An operator tightens this nut with bare fingers each time a bobbin is changed on a coil winder, and 2,000 are made a year. It runs on an M10 x 1.5 arbor and presses against a loose clamp cone, whose end face is either 15 or 25 mm across; about 1 N m of finger torque must give 500 N, and the nut must not work loose at 5,000 rpm, nor when the spindle is braked, which acts to unscrew it. With the longest bobbin in place, 20 mm of arbor is left for it.

Fingers need a rim, not flats, so the nut is round and finely knurled. At 25 mm across, 1 N m takes 80 N at the rim, or 40 N each from thumb and finger. A round nut also has no corners to catch the wire or a hand at speed.

It is 11.5 mm long: over seven turns of thread, and enough width for the fingertips, well within the 20 mm available. The thread's lead angle is about 3°, below the friction angle of steel on steel, so the clamping force alone can't unscrew it. Its hold under hard braking is to be tested.

A face 18 mm across stands 0.5 mm proud and bears on the cone. It covers the 15 mm tip fully and keeps contact near the axis on the larger end.

I turn it from free-cutting bar, with the thread and bearing face in one chucking so that the nut presses squarely, and blacken it.

The part in build123d (millimetres):

```python
"""Clamp nut. Round nut, M10, with a raised face that bears on the cone. The fine knurl on its rim is not drawn."""

from build123d import *

ARBOR_D = 10
NUT_D = 25
NUT_FACE = 18
NUT_L = 11.5


def outline(points, plane=Plane.XZ):
    """A polygon; a third number rounds that corner. On the XZ plane it is the half section (radius, z) of a turned piece."""
    clockwise = sum((b[0] - a[0]) * (b[1] + a[1]) for a, b in zip(points, points[1:] + points[:1])) > 0
    with BuildSketch(plane) as section:
        Polygon(*[point[:2] for point in (points[::-1] if clockwise else points)], align=None)
        for point in points:
            if len(point) == 3:
                fillet(section.vertices().sort_by_distance((*point[:2], 0))[0], point[2])
    return section.sketch


bore, rim = ARBOR_D / 2, NUT_D / 2
with BuildPart() as nut:
    revolve(outline([(bore, 0.2), (bore + 0.2, 0), (NUT_FACE / 2, 0), (NUT_FACE / 2 + 0.5, 0.5), (rim - 0.5, 0.5), (rim, 1), (rim, NUT_L - 1),
                     (rim - 1, NUT_L), (bore + 0.2, NUT_L), (bore, NUT_L - 0.2)]), Axis.Z)

result = nut.part
```
